Fuel and hydraulic oil are filled through the roof of a vehicle, each through a neck like this on its tank's lid. The lid is 3 thick with a 56.4 hole. From its top to the outside of the roof is 110 at the fuel tank and 113 at the oil tank, on the neck's axis; the roof slopes by 10 degrees and has an 84 hole. The cap is 74 across and screws on with an internal M60 x 2 thread, 13 deep. Rain runs down the roof and must not get in. The neck gets knocked by cans and nozzles. Both tanks together need 120 a year.

One length should serve both tanks. At 125 the rim stands 15 above the roof at the fuel tank and 12 at the oil tank, on the neck's axis. The upper edge of the roof's hole lies 7.5 higher, and the rim is still 7 and 4 above that, so rain can't run over it into the tank, and the cap can be gripped. What runs into the hole falls through the gap of 12 round the neck onto the tank's lid, and leaves by the drain holes in the hull's floor.

I turn it from thick S235 tube, 60 outside and 50 inside. The outside is then already the thread's size, and the 5 mm wall bears knocks. The M60 x 2 thread is 15 long for a 13 deep cap, and ends in a groove of 57, 5 wide, where the tool runs out; 3.5 of wall remains there.

A spigot of 56, 3 long, sits in the lid's hole and ends flush with its underside. The shoulder above it rests on the lid and sets the neck upright for welding. The bore of 50 takes a fuel nozzle or a funnel.

The model, in build123d:

```python
"""Filler neck."""

import math
from functools import cache
from build123d import *

NECK_D = 60
NECK_H = 125


def polygon(corners, chamfered=False):
    """A face through corners (u, v) or (u, v, size): size rounds that corner, or chamfers it."""
    points, runs = [Vector(*c[:2]) for c in corners], []
    for k, corner in enumerate(corners):
        p, size = points[k], corner[2] if len(corner) > 2 else 0
        back, on = (points[k - 1] - p).normalized(), (points[(k + 1) % len(points)] - p).normalized()
        half = math.acos(max(-1, min(1, back.dot(on)))) / 2
        if not size:
            runs.append([p])
        elif chamfered:
            runs.append([p + back * size, p + on * size])
        else:
            reach = size / math.tan(half)
            runs.append([p + back * reach, p + (back + on).normalized() * (size / math.sin(half) - size), p + on * reach])
    edges = []
    for run, following in zip(runs, runs[1:] + runs[:1]):
        if len(run) > 1:
            edges.append(Edge.make_three_point_arc(*run) if len(run) == 3 else Edge.make_line(*run))
        if (following[0] - run[-1]).length > 1e-6:
            edges.append(Edge.make_line(run[-1], following[0]))
    face = Face(Wire(edges))
    return face if face.normal_at().Z > 0 else -face


def half_section(corners):
    """The half section of a turned piece about z, from corners (diameter, z) or (diameter, z, chamfer)."""
    return polygon([(d / 2, *rest) for d, *rest in corners], chamfered=True).rotate(Axis.X, 90)


@cache
def make_filler_neck():
    with BuildPart() as neck:
        revolve(half_section([(50, -3), (NECK_D - 4, -3, 0.5), (NECK_D - 4, 0), (NECK_D, 0), (NECK_D, NECK_H - 20), (NECK_D - 3, NECK_H - 20), (NECK_D - 3, NECK_H - 15), (NECK_D, NECK_H - 15),
                              (NECK_D, NECK_H, 1.2), (50, NECK_H, 0.5)]), Axis.Z)
    return neck.part


result = make_filler_neck()
```
